An operator loosens a sheet clamp by hand, slides it along a bar and locks it again; this part does the locking. Heights count from the top of the clamp's lip, which is 19.5 mm thick with a 12.5 mm hole. Under it, in the bar's T-slot, sits an M12 nut from −42 to −26 mm. On top goes a bought hand lever with an M10 thread, 17 mm deep from its underside. Its hub should rest 120 mm up, within easy reach, and it has a 3 mm cross pin 8 mm above its underside so that it can't unscrew. Expect a pull of 150 N at 70 mm. The shop is dry, with some oil about. Yearly we need 240.

The part is a long screw with a collar, turned from C45 bar and blackened against rust.

The lower end is M12, threaded for 26 mm and ending at −41, so 15 of the nut's 16 mm are engaged and the tip doesn't touch the slot's floor. A 24 mm collar, 10 high, presses on the lip round its 12.5 hole. The hand gives 150 N × 70 mm = 10.5 Nm, which makes a clamping force of about 10.5 / (0.2 × 0.012) = 4.4 kN.

A 13 mm stem rises to 120 mm, where its shoulder stops the lever's hub. Above it come a 7.7 mm neck, where the thread runs out, and 12 mm of M10. In the neck, 10.5 Nm gives 117 N/mm² in shear, which C45 takes.

Tightening drives the hub against the shoulder. Loosening would unscrew the lever, so a 3 mm hole at 128 mm takes the pin. Drilled beforehand, it would miss the hole in the hub, which the thread brings to rest at any angle. So the spindle is drawn and turned without it. At assembly the lever is screwed tight against the shoulder, and the 3 mm hole is then drilled through the hub's own.

The model, in CadQuery:

```python
"""Lock spindle."""

import cadquery as cq

LIP_T = 20
LOCK_THREADS = ((10, 12), (12, 26))
LEVER_Z = 120


def spindle_blank():
    return (
        cq.Workplane("XY", origin=(0, 0, -LIP_T - 21))
        .circle(LOCK_THREADS[1][0] / 2)
        .extrude(LIP_T + 21)
        .faces(">Z").workplane()
        .circle(24 / 2)
        .extrude(10)
        .faces(">Z").workplane()
        .circle(13 / 2)
        .extrude(LEVER_Z - 10)
        .faces(">Z").workplane()
        .circle(7.7 / 2)
        .extrude(3)
        .faces(">Z").workplane()
        .circle(LOCK_THREADS[0][0] / 2)
        .extrude(LOCK_THREADS[0][1])
        .faces("<Z or >Z")
        .chamfer(1)
    )  # threads for T-nut and lever


spindle = spindle_blank()  # the lever pin's hole is drilled at assembly, through the hub's

result = spindle
```
